Beside each fixed blade of a corner notcher lies a block that sets the blade's position and backs it up.

- Datum: the deck under the block, at the middle of the blade's length.
- Blade: 160 mm long, 12 mm high, its outer face 10 mm from the block's centre line.
- The deck has two M6 threads, 44 mm apart on that centre line.
- Two M6 x 20 set screws push the blade sideways, to be turned by key from outside.
- Side thrust: up to 3.5 kN, shared with the blade's own three clamped screws.
- Everything stays under the sheet, which slides 12 mm above the deck.
- 2,000 a year.

Nothing here needs more than a piece of bright S235 flat bar, sawn to 90 mm. The section of 15.9 x 11.1 mm stays 0.9 mm under the sheet and needs no milling.

Two M6 cap screws hold it down in counterbores 6.3 mm deep, so their 6 mm heads are sunk. About 4.8 mm of floor is left under them. Tightened to some 9 kN each, they resist 2 x 9 x 0.15 = 2.7 kN by friction; the blade's own screws take the rest of the worst thrust.

The set screws run through threads at half height, 72 mm apart. That is wide enough to steer the blade parallel as well as push it, and leaves 5.5 mm of metal beside the counterbores. The block stands 2 mm off the blade, and the 20 mm screws show about 2 mm behind it.

The model, in OpenSCAD:

```openscad
// Backing block.

$fn = 96;

CLEAR_6 = 6.6;
COUNTERBORE_6 = 11;
BLOCK_L = 90;
BLOCK_W = 15.875;
BLOCK_H = 11.112;
BLOCK_SCREWS = 44;
GAP_SCREWS = 72;
BLOCK_SINK = 6.3;
eps = 0.01;

module counterbore_hole(d, head_d, sink) {
    translate([0, 0, -eps])
        cylinder(d = d, h = BLOCK_H + 2 * eps);
    translate([0, 0, BLOCK_H - sink])
        cylinder(d = head_d, h = sink + eps);
}

module hole(d) {
    rotate([90, 0, 0])
        cylinder(d = d, h = BLOCK_W + 2 * eps, center = true);
}

module block() {
    difference() {
        translate([-BLOCK_L / 2, -BLOCK_W / 2, 0])
            cube([BLOCK_L, BLOCK_W, BLOCK_H]);
        for (side = [-1, 1]) {
            translate([side * BLOCK_SCREWS / 2, 0, 0])
                counterbore_hole(CLEAR_6, COUNTERBORE_6, BLOCK_SINK);
            translate([side * GAP_SCREWS / 2, 0, BLOCK_H / 2])
                hole(6);
        }
    }
}

block();
```
